Background: in a strain wave reducer a thin gear, pushed oval from inside, drives this internally toothed ring, which turns the arm. Heights run forward from the face where it seats on the bearing.

- The thin gear is held. It has 200 teeth of module 0.3, cut at 20° with a shift of 3 modules, 62.2 mm over the tips (falling to 61.9 mm over the rear 6 mm), from height −3.3 to 7.7. It lifts by 0.31 mm at height 3.9 and 0.36 mm at its front end, and draws in as much on the short axis. Its flanks are tapered by 0.28° each, so that the teeth thin from their rear end forward, to suit straight mating teeth.
- Reduction 101 to 1; 279 N m peak.
- The bearing offers a 68 H5 bore, 6 mm deep, to be sealed with a 66 × 1 mm O-ring. It has M4 threads: sixteen on 77 mm, and four on 75.5 mm midway between them.
- The arm's flat flange has an 85 mm register and bolts through the sixteen.
- Screws in the other four, heads 7 × 4 mm, must lie below the flange.
- 5,000 a year, at low cost.

A reduction of 101 with 200 teeth held needs 202 here. At 5,000 a year a broach pays, since it cuts all the gaps in one pass. Ductile iron broaches well, and cast hollow bar wastes little metal.

The tips lie on 61.98 mm. At height 3.9 that gives 0.42 mm of engagement on the long axis and 0.20 mm of clearance on the short one. The gaps' floors lie on 63 mm and clear the lifted tips by 0.04 mm at the front. Each flank is relieved by up to 0.07 mm at the tip, so that loaded teeth enter clear.

The teeth run through the 4 mm spigot and end in a 63.2 mm recess, wider than the gaps, so the broach runs out freely. The spigot centres the ring and carries the O-ring groove.

The flange is 8.5 mm thick. Counterbores 4.4 mm deep sink the heads by 0.4 mm; they leave 1 mm of wall to the register.

The part in build123d (millimetres):

```python
"""Circular spline. z = 0 is the face that seats on the inner ring.

Of the levels named _Z, only SPIGOT_GROOVE_Z is counted from there. The others, and half_tooth's z, run from the reducer's rear face, 25.5 behind it.
"""

import math
from build123d import *

EDGE = 0.3  # broken edges and lead-ins of pilots
LEAD_IN = 0.5  # chamfers at the ends that go in first
DEBURR = 0.1
CLEARANCE = {3: 3.4, 4: 4.5}
RATIO = 100  # with the circular spline held
FLEX_TEETH = 2 * RATIO
SPLINE_TEETH = FLEX_TEETH + 2
MODULE, PRESSURE_ANGLE, SHIFT = 0.3, 20, 3
LEAD_CORRECTION = 0.28  # degrees on each flank, from the rear end of the teeth
LIFT = 0.31  # about one module
ENGAGED = 1.4 * MODULE
FLANK_PRELOAD = 0.002  # off each side of a gap, so that no backlash is left when the balls give
TIP_RELIEF = [(0, 0.07), (0.06, 0.03), (0.12, 0.01), (0.22, 0)]  # (from the circular spline's tips, off each flank): loaded teeth enter clear
FLEX_TIP_D = 62.2
SPLINE_TIP_D = FLEX_TIP_D + 2 * (LIFT - ENGAGED)
SPLINE_ROOT_D, SPLINE_ROOT_W = 63, 0.12  # the gaps' floors clear the tips at the mouth
BOLT = 4
SPLINE_D = 85  # h7
SPLINE_PCD, SPLINE_HOLES = 77, 16
RIM_T = 3.3
PILOT_H = 1.5
FLEX_TOOTH_L = 11
DIAPHRAGM_Z = RIM_T + PILOT_H  # its front face
INNER_W = 19.7
STEP_D = 68
GROOVE_W = 1.5
GROOVE_DEPTH = 0.8
SPLINE_T = 8.5
RECESS_D, RECESS_DEPTH = 63.2, 0.8  # the teeth end this far below the face, level with the flexspline's
SPIGOT_L, SPIGOT_GROOVE_Z = 4, -2.2
SPLINE_SCREW = 4
SPLINE_SCREWS = 4
SPLINE_SCREW_PCD, SPLINE_SCREW_AT = 75.5, -180 / SPLINE_HOLES  # midway between two holes
COUNTERBORE_D, COUNTERBORE_DEPTH = 7.5, 4.4  # the heads stay under the host's flange
CAM_W = 5.6
CAM_SUNK = 1.8  # below the circular spline's face
INNER_Z = DIAPHRAGM_Z + 1  # the diaphragm flexes in this gap
SPLINE_Z = INNER_Z + INNER_W
BODY_L = SPLINE_Z + SPLINE_T
FLEX_L = BODY_L - RECESS_DEPTH
TEETH_Z = FLEX_L - FLEX_TOOTH_L
CAM_Z = BODY_L - CAM_SUNK - CAM_W
BALL_Z = CAM_Z + CAM_W / 2


def polar(radius, degrees):
    return radius * math.cos(math.radians(degrees)), radius * math.sin(math.radians(degrees))


def corners(sketch, *points):
    """The corners of a section that lie at these points."""
    return [sketch.vertices().sort_by_distance((*point, 0))[0] for point in points]


def half_tooth(d, z):
    """Half the thickness of a flexspline tooth on the circle d, at the level z."""
    angle = math.radians(PRESSURE_ANGLE)
    roll = math.acos(MODULE * FLEX_TEETH * math.cos(angle) / d)
    hobbed = d / 2 * ((math.pi / 2 + 2 * SHIFT * math.tan(angle)) / FLEX_TEETH + (math.tan(angle) - angle) - (math.tan(roll) - roll))
    return hobbed - (z - TEETH_Z) * math.tan(math.radians(LEAD_CORRECTION))


def spline_teeth_outline():
    """The circular spline's toothed hole: each gap fits a flexspline tooth as it is lifted over the balls. A gap lies on +x and on -x."""
    levels = [*[(SPLINE_TIP_D + 2 * depth, relief) for depth, relief in TIP_RELIEF], (FLEX_TIP_D + 2 * LIFT, 0)]
    halves = [*[(d, half_tooth(d - 2 * LIFT, BALL_Z) - FLANK_PRELOAD + relief) for d, relief in levels], (SPLINE_ROOT_D, SPLINE_ROOT_W / 2)]
    flank = [(d / 2, math.degrees(2 * half / d)) for d, half in halves]
    return [polar(radius, k * 360 / SPLINE_TEETH + side * angle) for k in range(SPLINE_TEETH) for side in (-1, 1) for radius, angle in flank[::-side]]


bore, spigot, teeth_end = SPLINE_TIP_D / 2, STEP_D / 2, SPLINE_T - RECESS_DEPTH
with BuildPart() as spline:
    with BuildSketch(Plane.XZ) as section:
        Polygon((bore, -SPIGOT_L), (spigot, -SPIGOT_L), (spigot, 0), (SPLINE_D / 2, 0), (SPLINE_D / 2, SPLINE_T),
                (RECESS_D / 2, SPLINE_T), (RECESS_D / 2, teeth_end), (bore, teeth_end), align=None)
        chamfer(corners(section, (spigot, -SPIGOT_L), (SPLINE_D / 2, 0), (SPLINE_D / 2, SPLINE_T), (bore, teeth_end)), EDGE)
        chamfer(corners(section, (bore, -SPIGOT_L)), LEAD_IN)
        with Locations((STEP_D / 2, SPIGOT_GROOVE_Z)):
            Rectangle(2 * GROOVE_DEPTH, GROOVE_W, mode=Mode.SUBTRACT)
    revolve(axis=Axis.Z)
    with Locations((0, 0, SPLINE_T)):
        with PolarLocations(SPLINE_PCD / 2, SPLINE_HOLES):
            CounterSinkHole(CLEARANCE[BOLT] / 2, CLEARANCE[BOLT] / 2 + DEBURR, counter_sink_angle=90)
        with PolarLocations(SPLINE_SCREW_PCD / 2, SPLINE_SCREWS, start_angle=SPLINE_SCREW_AT):
            CounterBoreHole(CLEARANCE[SPLINE_SCREW] / 2, COUNTERBORE_D / 2, COUNTERBORE_DEPTH)
    with BuildSketch(Plane.XY.offset(-SPIGOT_L)):
        Polygon(*spline_teeth_outline(), align=None)
    extrude(amount=SPIGOT_L + SPLINE_T, mode=Mode.SUBTRACT)

result = spline.part
```
